This is the plug half of a combination cable lock, 300,000 a year, used in rain; it enters a 7.3 mm bore, which widens over its last 10 mm to 7.9 mm at the mouth, with a 4.9 mm slot at 90°, and any one of four code rings must hold it against 1,500 N, 20° off axis. From the first dial's face, z=0, the rings fill 4.2–7, 11.2–14, 18.2–21 and 25.2–28, bored 12.8 mm, with gates 6.4 mm wide to radius 8.5; beyond them it must hide a 20.3 mm ring up to 35 and keep it from turning, stop on a 17 mm washer at 35.92 (ring and washer are open 5.8 mm wide at 90°, to radius 8.5), clear a 14.5 mm tip ending at 37.7 and mark the letters at 180°. Its tail takes a grooved ferrule, 12.5 mm long and 7 to 7.5 mm across, from z=40.5, and a 20.4 mm bored cover from z=36, with a 0.5 mm bead at 37.8 and 1.2 mm ribs at 90° and 270°.

Rod, teeth, cup and socket in one piece save joints in the load path, so the bolt is a zinc die casting with slides, polished and passivated.

The rod is 7.1 mm across, with a tooth behind each code ring, 4.6 mm wide and out to radius 8.15. The tooth starts 0.3 mm clear of the ring and overlaps it by 1.75 mm. It is 3.6 mm long, so one tooth alone is sheared with 1,500 / (4.6 × 3.6) = 91 MPa. Its back is square, to bear over the whole face, and its front has a lead-in.

The leaning pull bends the rod, so its root thickens to 7.6 mm with a fillet. Round it, a 22.5 mm cup hides the ring, and a shoulder inside stops on the washer. A pointer on the cup marks the letters.

Behind the cup, a spigot has a groove for the cover's bead and two slots for its ribs. The socket is crimped on the ferrule.

The model, in CadQuery:

```python
"""Bolt. The bright cup hides the reset ring; a shoulder in it stops on the retaining ring."""

from math import radians, sqrt, tan
import cadquery as cq

FERRULE_D = 7
FERRULE_L = 12.5
CRIMPS, CRIMP, CRIMP_W = (8.9, 11.2), 0.3, 1.5  # grooves in the ferrule: places, depth, width
SOCKET_D, CRIMPED_D, CRIMP_FROM = 10.8, 10.5, 7.5
SOCKET_DRAFT, SOCKET_PLAY = 1.1, 0.05
BEAD, BEAD_W = 0.5, 2  # bead in each cover
DIALS = 4
PITCH = 7
STACK_L = DIALS * PITCH
TUBE_D = 12.5
GATE_PLAY = 0.3
LEAD_IN = 0.3
DISK_L = 4.2
CAM_L = 3.8
RESET_L = 7
RESET_FLOOR = 2.6
RETAINER_D, RETAINER_T = 17, 1.52  # 16 gauge
RIVET_LIP = 1
RIVET_L = 1.8
RIVET_D = TUBE_D + 2 * RIVET_LIP
RETAINER_AT = STACK_L + CAM_L + RESET_FLOOR
RETAINER_TO = RETAINER_AT + RETAINER_T
TUBE_L = RETAINER_TO + RIVET_L
POINTER_W, POINTER_H, POINTER_L = 6, 0.9, 4
CUP_D, CUP_FROM, CUP_TO = 22.5, STACK_L + 0.4, 36
CUP_BORE, CUP_STEP, CUP_END = 20.6, STACK_L + RESET_L + 0.2, TUBE_L + 0.4
SPIGOT_D, SPIGOT_TO, BEAD_AT, CUP_FLOOR = 20.3, 41.5, 37.8, 40.5
KEY_W, KEY_AT, KEY_FROM = 1.2, 8, 39.2  # two ribs in the cover, which steer the bolt
ROD_D, ROD_ROOT_D, ROD_FILLET = 7.1, 7.6, 0.5
TOOTH_W, TOOTH_AT, SPINE_AT = 4.6, 8.15, 6.05
COVER_BAND = 7
DRAFT, EDGE, CORNER = 1, 0.2, 0.3


def turned(*points):
    """A solid of revolution about Z through points: (radius, z), or (radius, z, rounding)."""
    outline = [point[:2] for point in points]
    section = cq.Sketch().polygon(outline + outline[:1])
    for r, z, rounding in (point for point in points if len(point) == 3):
        section = section.reset().vertices(cq.selectors.NearestToPointSelector((r, z, 0))).fillet(rounding)
    return cq.Workplane("XZ").placeSketch(section.reset()).revolve(360, (0, 0, 0), (0, 1, 0))


def tooth(width, reach, length, lead_in):
    """A tooth that points to +Y, with a lead-in at its lower end."""
    plan = (
        cq.Workplane("XY")
        .box(width, reach + 1, length, centered=(True, False, False))
        .edges("|Y and <Z")
        .chamfer(lead_in)
    )
    return plan.intersect(turned((0, 0), (reach - LEAD_IN, 0), (reach, LEAD_IN), (reach, length), (0, length)))


def flared(width, reach, z, length, angle):
    """A round-topped key toward +Y, carried along the axis by length and widening by the draft angle."""
    grow = length * tan(radians(angle))
    half, end = width / 2, z + length
    return (
        cq.Workplane("XZ")
        .polyline([(-half, z), (half, z), (half + grow, end), (-half - grow, end)])
        .close()
        .extrude(-(reach + 1))
        .intersect(turned((0, z), (reach, z), (reach + grow, end), (0, end)))
    )


def bead(r, z):
    """Points of a bead, or of its groove, on a seat of radius r: a long ramp, a land, and a face at 45 degrees."""
    end = z + BEAD_W / 2
    return [(r, end - BEAD_W), (r - BEAD, z), (r - BEAD, end - BEAD), (r, end)]


def ferrule_r(z):
    """The ferrule tapers like the cast socket."""
    return FERRULE_D / 2 + z * tan(radians(SOCKET_DRAFT))


def crimp_line():
    """Points of the grooved end of the ferrule, on which the socket is closed."""
    groove = (0, -CRIMP_W / 2), (CRIMP, CRIMP - CRIMP_W / 2), (CRIMP, CRIMP_W / 2 - CRIMP), (0, CRIMP_W / 2)
    return [*[(ferrule_r(at + z) - depth, at + z) for at in CRIMPS for depth, z in groove], (ferrule_r(FERRULE_L), FERRULE_L)]


def socket():
    """The cable socket from its floor outward, and the room inside it."""
    r = SOCKET_D / 2
    wall = [(r, CRIMP_FROM), (CRIMPED_D / 2, CRIMPS[0]), (CRIMPED_D / 2, FERRULE_L)]
    room = [(ferrule_r(CRIMP_FROM) + SOCKET_PLAY, CRIMP_FROM), *crimp_line()]
    return (turned((0, 1), (r, 1), *wall, (0, FERRULE_L)),
            turned((0, 0), (ferrule_r(0) + SOCKET_PLAY, 0, CORNER), *room, (0, FERRULE_L)))


def pointer(r, z, way):
    """The wedge that marks the reading line, highest beside the dials."""
    def section(half, high):
        return [(-r - high, 0), (0.6 - r, -half), (0.6 - r, half)]

    return (
        cq.Workplane("XY", origin=(0, 0, z))
        .polyline(section(POINTER_W / 2, POINTER_H))
        .close()
        .workplane(offset=way * POINTER_L)
        .polyline(section(POINTER_W / 8, -0.2))
        .close()
        .loft(ruled=True)
    )


TOOTH_L = DISK_L - 2 * GATE_PLAY


def cover_keys(grow=0):
    """The two ribs under the grips of the bolt cover, or their slots in the bolt."""
    width, depth = KEY_W + 2 * grow, CUP_D / 2 - KEY_AT
    flare = 2 * COVER_BAND * tan(radians(DRAFT * 0.6))
    key = (
        cq.Workplane("XY", origin=(0, KEY_AT - grow + depth / 2, KEY_FROM - grow))
        .rect(width, depth)
        .workplane(offset=2 * COVER_BAND)
        .rect(width + 2 * flare, depth + 2 * flare)
        .loft(ruled=True)
    )
    return key.union(key.rotate((0, 0, 0), (0, 0, 1), 180))


wall, room = socket()

# cup, with a grooved and slotted spigot for the cover
bolt = turned((0, CUP_FROM), (CUP_D / 2, CUP_FROM, EDGE), (CUP_D / 2, CUP_TO, EDGE), (SPIGOT_D / 2, CUP_TO),
              *bead(SPIGOT_D / 2, BEAD_AT), (SPIGOT_D / 2, SPIGOT_TO - 1), (SPIGOT_D / 2 - 0.5, SPIGOT_TO),
              (SOCKET_D / 2, SPIGOT_TO + 1, 1), (SOCKET_D / 2, SPIGOT_TO + 3), (0, SPIGOT_TO + 3))
bolt = bolt.cut(cover_keys(0.1)).union(pointer(CUP_D / 2, CUP_FROM, 1))
bolt = bolt.cut(
    turned((0, CUP_FROM), (CUP_BORE / 2 + 0.1, CUP_FROM), (CUP_BORE / 2 - 0.1, CUP_STEP, CORNER),
           (RETAINER_D / 2 + 0.6, CUP_STEP), (RETAINER_D / 2 + 0.3, RETAINER_TO), (RIVET_D / 2 + 0.4, RETAINER_TO),
           (RIVET_D / 2 + 0.3, CUP_END, CORNER), (0, CUP_END))
)
bolt = bolt.union(wall.translate((0, 0, CUP_FLOOR))).cut(room.translate((0, 0, CUP_FLOOR)))

# rod: a tapered root, a rib that keys the reset ring, a low spine, and a tooth beyond each gate ring
bolt = bolt.union(
    turned((0, CUP_FROM), (ROD_D / 2, CUP_FROM), (ROD_ROOT_D / 2, CUP_END, ROD_FILLET), (SOCKET_D / 2, CUP_END), (0, CUP_FLOOR))
)
bolt = bolt.union(flared(TOOTH_W, TOOTH_AT, CUP_FROM, CUP_END - CUP_FROM, DRAFT * 0.6))

half = TOOTH_W / 2
foot, top = sqrt((ROD_D / 2) ** 2 - half**2), sqrt(SPINE_AT**2 - half**2)
rod = (
    cq.Workplane("XY", origin=(0, 0, GATE_PLAY))
    .moveTo(-half, foot)
    .threePointArc((0, -ROD_D / 2), (half, foot))
    .lineTo(half, top)
    .threePointArc((0, SPINE_AT), (-half, top))
    .close()
    .extrude(CUP_FROM - GATE_PLAY)
    .faces("<Z")
    .edges()
    .chamfer(LEAD_IN)
)
bolt = bolt.union(rod)

for k in range(DIALS):  # square at the back, where the whole face bears
    bolt = bolt.union(tooth(TOOTH_W, TOOTH_AT, TOOTH_L, LEAD_IN).translate((0, 0, k * PITCH + GATE_PLAY)))

result = bolt
```
